- Turns the shaft of a parking lock when an actuator pushes: one cheek of the fork round the actuator's rod end. The other cheek is there already, 17 mm away.
- Shaft: 16 mm stainless bar, to which the part is fixed for good.
- Rod pin: 6 mm, parallel to the shaft and 38 mm from it. It is drawn out by hand when the battery is flat.
- Push or pull of 300 N at most, shared with the other cheek.
- The lock swings 30° up and 50° down. A fixed plate edge stands 18 mm from the shaft's axis.
- Rain and dust, no upkeep.
- 300 a year.

The shaft is stainless and the joint permanent, so I weld the lever on, and make it of 304, which welds well and needs no paint. It is flat, so the laser does all the forming.

The shape is a plain link, 66 x 28 mm with full round ends. Its 14 mm end radius turns past the plate edge with 4 mm to spare and leaves 5.9 mm of metal round the shaft's hole.

Strength doesn't decide the 6 mm thickness. Even if this cheek took all 300 N, the moment at the shaft's edge is 9 N m, or about 11 MPa. The thickness gives the pin a long bearing and the weld a solid edge.

Both holes are 0.2 mm over size: 16.2 mm, so the lever slides along the shaft to its place before welding, and 6.2 mm, so the pin pulls out by hand.

The model, in CadQuery:

```python
"""Lock lever."""

import cadquery as cq

LOCK_SHAFT_D = 16
ARM_T = 6
LEVER = 38
PIN_D = 6

lever = (
    cq.Workplane("XY")
    .center(LEVER / 2, 0)
    .slot2D(LEVER + 28, 28)
    .extrude(ARM_T)
)
shaft_hole = cq.Workplane("XY").circle((LOCK_SHAFT_D + 0.2) / 2).extrude(ARM_T)
pin_hole = (
    cq.Workplane("XY")
    .center(LEVER, 0)
    .circle((PIN_D + 0.2) / 2)
    .extrude(ARM_T)
)

result = lever.cut(shaft_hole).cut(pin_hole)
```
